Between a robot elbow's reducer and the forearm sits one flange that passes on the torque: 150 N m at peak, 195 N m when the brake slips in a crash. Heights are from the forearm's end face. The reducer's output face is 4.6 mm above it, with sixteen M4 threads on a 67 mm circle, a 3.02 mm hole, 6 mm deep, for a locating pin midway between two of them, and a 28 mm centring bore. The forearm has a 105 mm bore and twelve radial countersunk M4 screws 5.5 mm below the datum. Two seal rings of 108.8 mm bore lie just above the datum and need centring. A wire tube with a 15.06 mm neck, bored 12.7 mm, must be held on the axis with its end 1.6 mm above the datum. Build 150 a year.

Every working face is round and must share one axis, so the flange is turned from 6061 bar. The bolt circle, pin hole and radial threads are drilled in a jig.

A 27.98 mm pilot centres it in the reducer. A 3 mm diamond pin, pressed 5 mm deep into a reamed 2.98 mm hole in the flange, only sets the angle, and the screws carry the torque: 195 / 0.0335 / 16 = 364 N each, which their clamping friction holds. The web between the two faces is 7 mm thick.

Below the datum a ring of 104.88 mm plugs into the forearm. It is 6.9 mm thick, to give the radial M4 screws their thread; each takes 195 / 0.0525 / 12 = 310 N. A 108.6 mm shoulder rests on the forearm's end and centres the seal rings.

The wire tube is pressed 8 mm deep into a 15 mm bore, down to a step. The pilot standing into the reducer gives that depth without a thicker web.

CAD program (OpenSCAD, mm):

```openscad
// Medium output flange.

$fn = 96;
eps = 0.01;

SEAM_GAP = 1.6;
DOWEL = 3;
DOWEL_PRESS = 0.02;
TUBE_SEAT = 8;

// A spigot in a lip, held by radial countersunk screws under a rubber band.
spigot = 105;
plug = spigot - 0.12;
lip = 11;
screw = 4;
count = 12;
cup = spigot - 3 * screw - 2;

// The flange's own z = 0 is the forearm's end face.
HUB_H = 5;
inset = 3;
tube = 15.875;
tube_wall = 1.6;
tube_bore = tube - 2 * tube_wall;
neck = 15;
hub = 28;
output_circle = 67;
output_screw_clear = 4.5;
output_count = 16;

face = inset + SEAM_GAP;

function toward(p, q) = let (v = [q[0] - p[0], q[1] - p[1]]) v / norm(v);

// The (x, y) corners of an outline; a third number bevels that corner.
function outline(points) = let (n = len(points)) [
    for (i = [0 : n - 1])
        let (here = points[i], p = [here[0], here[1]])
        each len(here) > 2
            ? [p + here[2] * toward(p, points[(i + n - 1) % n]),
               p + here[2] * toward(p, points[(i + 1) % n])]
            : [p]
];

// Revolves (radius, z, chamfer) corners about z.
module turned(points) {
    rotate_extrude($fn = 360)
        polygon(outline(points));
}

// A hole from the origin along -z.
module drilled(d, depth) {
    translate([0, 0, -depth])
        cylinder(d = d, h = depth + eps);
}

module circle_of(count, d, z = 0, start = 0) {
    for (k = [0 : count - 1])
        rotate([0, 0, start + k * 360 / count])
            translate([d / 2, 0, z])
                children();
}

// The places of the seam's screws on diameter d, looking outward; the lip lies below z = 0.
module radial(d) {
    circle_of(count, d, -lip / 2, 180 / count)
        rotate([0, 90, 0])
            children();
}

difference() {
    turned([
        [tube_bore / 2, -2.4, 0.8],
        [cup / 2, -2.4, 0.4],
        [cup / 2, -lip, 0.4],
        [plug / 2, -lip, 0.6],
        [plug / 2, 0],
        [spigot / 2 + 1.8, 0],
        [spigot / 2 + 1.8, face, 0.4],
        [hub / 2 - 0.01, face],
        [hub / 2 - 0.01, face + HUB_H, 0.5],
        [neck / 2, face + HUB_H, 0.4],
        [neck / 2, face + HUB_H - TUBE_SEAT],
        [tube_bore / 2, face + HUB_H - TUBE_SEAT]
    ]);

    // output screws
    circle_of(output_count, output_circle, face)
        drilled(output_screw_clear, face + 3);

    // output dowel
    circle_of(1, output_circle, face, 180 / output_count)
        drilled(DOWEL - DOWEL_PRESS, face + 3);

    // seam screws
    radial(spigot)
        drilled(screw, (spigot - cup) / 2 + 1);
}
```
